At the connector end of a forced-air power module, this panel lets the air out and takes the push of two plugs as the module is driven home. From the middle of the module's underside, the plug bodies are 84 x 22 mm, centred at x = ±73.5 and z = 21 mm, each with M4 threads 50 mm to either side, and each pushes with 100 N; the case has its floor at z = 1 mm, its lid at z = 87 mm and side walls 295.8 mm apart inside, and is screwed on from above and below with M3 at x = ±48 mm, 10.5 mm in from the panel's outer face. About 330 m³/h of warm air must pass, a 12 mm finger must not, and production is 2,000 a year.

One piece can be end wall, grille and connector mount: a channel of 1.5 mm galvanised steel, laser-cut with all its openings and bent twice.

The flanges are 17 mm deep and lie against floor and lid. Each has two holes for M3 clinch nuts, so the case closes with screws from outside. At 293 mm the panel drops between the side walls with 1.4 mm on each side.

The plug openings are 85 x 23 mm, 0.5 mm clear all round, with 4.5 mm holes for the M4 screws. These sit only 20 mm from the lower bend, which takes the 100 N from each plug.

Everything above is left to the air: 28 slots of 8 x 42 mm, 9,400 mm² in all. At 330 m³/h the air passes at just under 10 m/s. The 8 mm width keeps a finger out, and the 2 mm bars between the slots cost little area.

CAD program (CadQuery, mm):

```python
"""Module rear."""

import cadquery as cq

T = 1.5  # cabinet sheet; every sheet is bent at an inner radius of its thickness
CLEAR = {3: 3.4, 4: 4.5, 5: 5.5, 6: 6.6, 8: 8.4}  # clearance holes, ISO 273
CLINCH = {3: (4.2, 6.3, 1.5), 4: (5.4, 7.9, 2), 5: (6.4, 8.7, 2), 6: (8.7, 11, 4), 8: (10.5, 12.7, 5.5)}  # shank, body, height
SLOT_W, SLOT_PITCH, REAR_SLOTS = 7.5, 10, 28  # air slots of the power module
MODULE_H = 88
CASE_T = 1
PANEL_W = 293
PANEL_FLANGE = 17
CASE_SCREW_XS, CASE_SCREW_IN = (-48, 48), 10.5
POWER_BOARD_T = 2
POWER_POST_L = 8
PFC_X, LLC_X = -73.5, 73.5  # middles of the two boards
DECK = POWER_POST_L + POWER_BOARD_T
PLUG_W = 84
PLUG_H = 22
PLUG_SCREW = 50

PLUG_SCREWS = [(x + s * PLUG_SCREW, DECK + PLUG_H / 2) for x in (PFC_X, LLC_X) for s in (-1, 1)]


def end_panel(way):
    """A channel between tray and lid. Its outer face is y = 0, and its flanges point this way along y."""
    low, high = CASE_T, MODULE_H - CASE_T
    bends = "|X and >Y" if way < 0 else "|X and <Y"
    outside = (
        cq.Workplane("XY", origin=(0, way * PANEL_FLANGE / 2, (low + high) / 2))
        .box(PANEL_W, PANEL_FLANGE, high - low)
        .edges(bends)
        .fillet(2 * T)
    )
    inside = (
        cq.Workplane("XY", origin=(0, way * (PANEL_FLANGE + T) / 2, (low + high) / 2))
        .box(PANEL_W, PANEL_FLANGE - T, high - low - 2 * T)
        .edges(bends)
        .fillet(T)
    )
    screw_holes = (
        cq.Workplane("XY")
        .pushPoints([(x, way * CASE_SCREW_IN) for x in CASE_SCREW_XS])
        .circle(CLINCH[3][0] / 2)
        .extrude(MODULE_H)
    )
    return outside.cut(inside).cut(screw_holes)


plug_openings = (
    cq.Workplane("XZ")
    .pushPoints([(x, DECK + PLUG_H / 2) for x in (PFC_X, LLC_X)])
    .rect(PLUG_W + 1, PLUG_H + 1)
    .extrude(T)
    .edges("|Y")
    .fillet(1)
)
plug_screw_holes = cq.Workplane("XZ").pushPoints(PLUG_SCREWS).circle(CLEAR[4] / 2).extrude(T)
air_slots = (
    cq.Workplane("XZ", origin=(0, 0, 58))
    .rarray(SLOT_PITCH, 1, REAR_SLOTS, 1)
    .rect(SLOT_W + 0.5, 42)
    .extrude(T)
    .edges("|Y")
    .fillet(1)
)

panel = end_panel(-1).cut(plug_openings).cut(plug_screw_holes).cut(air_slots)

result = panel
```
